- Steers the left front wheel of a small robot: it turns on two kingpins, holds the wheel's fixed axle and is moved by a tie rod.
- Origin where kingpin axis and axle cross; x outward to the wheel, y forward, z up.
- Kingpins: 6 mm, vertical, ending 6.5 mm above and below the origin. They run in bushes 6 x 8 x 4 mm with 1 mm flanges, between jaws at z ±12.6.
- Inboard of the knuckle the jaws' back stands at x -20. The wheel's hub begins at x 8.5.
- Axle: 12 mm, along x, with a flat 4.5 mm ahead of its axis. A plate 12 x 22.6 x 5 mm lies on the flat, centred at x -9.5, with M3 holes at x -12.5 and -6.5, z ±8.5.
- Tie rod: ball centre at x -4, y -32, z 4.5; ball 8 mm wide with a 5 mm bore. The rod rises inward by about 15° and pulls or pushes with up to 540 N.
- Wheel load: 300 N up at x 36.
- Steering: 30° one way, 25° the other. 200 a year.

Axle and kingpin cross inside this part, so the steering axis is split into an upper and a lower bush with the 12 mm axle between them.

- The body is 23 mm high, which leaves 0.1 mm of play at each bush flange. It runs from x -15.5 to 7.5, so it swings clear of the jaws' back and stops 1 mm short of the hub.
- Under the plate, the front is cut back to 4.2 mm from the axle's axis. The plate then bears on the axle's flat and locks it. Four M3 threads, 6.5 mm deep, hold the plate.
- The steering arm reaches back to the ball, 11 mm wide and 9.5 mm thick at its root. There 540 N × 23 mm = 12.4 N m gives about 65 MPa.
- The ball's seat leans outward by 10.5°, toward square with the sloping rod. That saves the rod end's tilt for steering and suspension travel. The seat is an 8 mm boss, tapped M5.

It is milled from a 6061 block in five set-ups and anodised.

The model, in CadQuery:

```python
"""Left knuckle. It is drawn as the right one, with x outward, and mirrored at the end: in the result x points inward, and the wheel lies toward -x."""

import math
import cadquery as cq

LEAD_IN = 0.4  # chamfer at the mouth of a fitted hole
CLAMP_GAP = 0.3
FRONT_CLAMP_X, FRONT_CLAMP_PITCH, FRONT_CLAMP_SIZE = -9.5, (6, 17), (12, 22.6)
KNUCKLE_X, KNUCKLE_W, KNUCKLE_H, KINGPIN_BUSH = (-15.5, 7.5), 18, 23, 8
STEER_BALL, STEER_ARM_W, STEER_ARM_Z, STEER_ARM_STEP = (-4, -32, 4.5), 11, (-7.5, 2), -22  # from where kingpin and axle cross
BALL_BOSS_D = 8
BALL_BOSS_H = 2
BALL_W = 8
BALL_LEAN = 10.5
FRONT_STUB_D = 12
FRONT_STUB_FLAT = 4.5


def belt(plane, *circles):
    """The line on a workplane that runs anticlockwise from circle (x, y, radius) to circle; a negative radius is a hollow."""
    runs = []
    for (x0, y0, r0), (x1, y1, r1) in zip(circles, circles[1:] + circles[:1]):
        heading = math.atan2(y1 - y0, x1 - x0) - math.asin((r1 - r0) / math.hypot(x1 - x0, y1 - y0))
        right = math.sin(heading), -math.cos(heading)
        runs.append(((x0 + right[0] * r0, y0 + right[1] * r0), (x1 + right[0] * r1, y1 + right[1] * r1)))
    line = plane.moveTo(*runs[0][0])
    for (_, end), following in zip(runs, runs[1:] + runs[:1]):
        line = line.lineTo(*end).tangentArcPoint(following[0], relative=False)
    return line.close()


def ball_seat(ball):
    """The face of the leaning boss under a rod end's ball."""
    lean = math.radians(BALL_LEAN)
    normal = cq.Vector(math.sin(lean), 0, math.cos(lean))
    return cq.Plane(
        origin=cq.Vector(*ball) - normal * (BALL_W / 2),
        xDir=cq.Vector(math.cos(lean), 0, -math.sin(lean)),
        normal=normal,
    )


def with_ball_seat(part, seat, room):
    """Lowers a piece round a rod end's boss, within room (x0, y0, x1, y1) of the seat, and taps the boss M5."""
    x0, y0, x1, y1 = room
    around = (
        cq.Workplane(seat)
        .workplane(offset=-BALL_BOSS_H)
        .polyline([(x0, y0), (x1, y0), (x1, y1), (x0, y1)])
        .close()
        .moveTo(0, 0)
        .circle(BALL_BOSS_D / 2)
        .extrude(BALL_W)
    )
    above = cq.Workplane(seat).circle(BALL_BOSS_D / 2).extrude(BALL_W)
    thread = cq.Workplane(seat).circle(5 / 2).extrude(10.1, both=True)
    return part.cut(around).cut(above).cut(thread)


def knuckle_outlines():
    """The circles round the body, and round the body with its steering arm."""
    (inner, outer), half = KNUCKLE_X, KNUCKLE_W / 2
    x, y, _ = ball_seat(STEER_BALL).origin.toTuple()
    body = [(outer - 1, -half + 1, 1), (outer - 1, half - 1, 1), (inner + 1, half - 1, 1), (inner + 2, -half + 2, 2)]
    root = x * (half + 5) / -y - 1
    arm = [(root - STEER_ARM_W / 2 - 4.5, -half - 5, -4.5), (x, y, STEER_ARM_W / 2), (root + STEER_ARM_W / 2 + 4.5, -half - 5, -4.5)]
    return body, body + arm


FRONT_BED, FRONT_BED_X, FRONT_THREADS = FRONT_STUB_FLAT - CLAMP_GAP, FRONT_CLAMP_X + FRONT_CLAMP_SIZE[0] / 2 + CLAMP_GAP, (6.5, 8.5)  # depths of thread and hole


def make_right_knuckle():
    """Its origin is where kingpin and axle cross."""
    body, whole = knuckle_outlines()
    knuckle = belt(cq.Workplane("XY"), *body).extrude(KNUCKLE_H / 2, both=True)
    knuckle = knuckle.union(
        belt(cq.Workplane("XY", origin=(0, 0, STEER_ARM_Z[0])), *whole).extrude(STEER_ARM_Z[1] - STEER_ARM_Z[0])
    )
    knuckle = knuckle.cut(cq.Workplane("XY").circle(KINGPIN_BUSH / 2).extrude(KNUCKLE_H, both=True))
    knuckle = knuckle.cut(cq.Workplane("YZ").circle(FRONT_STUB_D / 2).extrude(KNUCKLE_H, both=True))
    knuckle = (
        knuckle.faces("<Z or >Z or >X")
        .edges("%CIRCLE")
        .filter(lambda e: e.radius() > 3)
        .chamfer(LEAD_IN)
    )

    # the clamp's bed lies below the axle's flat
    knuckle = knuckle.cut(
        cq.Workplane("XY").box(20, 10, 2 * KNUCKLE_H).translate((FRONT_BED_X - 10, FRONT_BED + 5, 0))
    )
    screws = cq.Workplane("XZ", origin=(FRONT_CLAMP_X, FRONT_BED, 0)).rarray(*FRONT_CLAMP_PITCH, 2, 2)
    knuckle = knuckle.cut(screws.circle(1.5).extrude(FRONT_THREADS[0]))  # tapped M3
    screws = cq.Workplane("XZ", origin=(FRONT_CLAMP_X, FRONT_BED, 0)).rarray(*FRONT_CLAMP_PITCH, 2, 2)
    knuckle = knuckle.cut(screws.circle(1.25).extrude(FRONT_THREADS[1]))
    return with_ball_seat(knuckle, ball_seat(STEER_BALL), (-15, -15, 15, STEER_ARM_STEP - STEER_BALL[1]))


result = make_right_knuckle().mirror("YZ")
```
